A robot arm's joints use one hub design, 15 mm long over its ends with a 16 mm bore, swinging slowly on a fixed ground steel shaft of 11.94 mm. We need the bearing inside it, nine a year. It sees up to 1,400 N across the shaft, part-turn motion and a drop of oil now and then. Screw heads on the hub stand out to 9.7 mm from its middle on both sides. Hubs can sit side by side with their middles only 20 mm apart, and their heads mustn't touch.

Slow part-turn motion under load suits a plain bush better than balls, which would mark their races. Phosphor bronze on ground steel runs well with little oil. The pressure is 1,400 / (11.94 × 19.8) = 5.9 MPa, which is light.

The bush also spaces the hubs. It is 19.8 mm long and reaches 9.9 mm each side of the hub's middle, 0.2 mm past the screw heads. Two bushes then meet before any heads do, and 0.2 mm of end play remains at 20 mm spacing.

The outside is 16.04 mm for a press fit. A flange, 20 mm across and 2.4 mm thick, stops it at the right depth. Pressing closes the 12 mm bore by about 0.025 mm, which leaves 0.035 mm on the shaft. Bore and outside are turned and reamed in one chucking, so they share an axis.

CAD program (CadQuery, mm):

```python
"""Joint bush."""

import cadquery as cq

PLATE = 3
SHAFT_D = 12
BUSH_D = 16
BUSH_LONG = 19.8
HUB_T = 9
SEAT = HUB_T / 2

flange = BUSH_LONG / 2 - SEAT - PLATE
shoulder = BUSH_LONG / 2 - flange

bush = (
    cq.Workplane("XY", origin=(0, 0, -BUSH_LONG / 2))
    .circle((BUSH_D + 0.04) / 2)
    .extrude(BUSH_LONG - flange)
    .faces(">Z")
    .workplane()
    .circle(20 / 2)
    .extrude(flange)
    .faces(">Z")
    .workplane()
    .hole(SHAFT_D)
)

# every rim but the inside corner under the flange
bush = (
    bush.edges("%CIRCLE")
    .filter(lambda e: abs(e.Center().z - shoulder) > 0.01 or e.radius() > 9)
    .chamfer(0.3)
)

result = bush
```
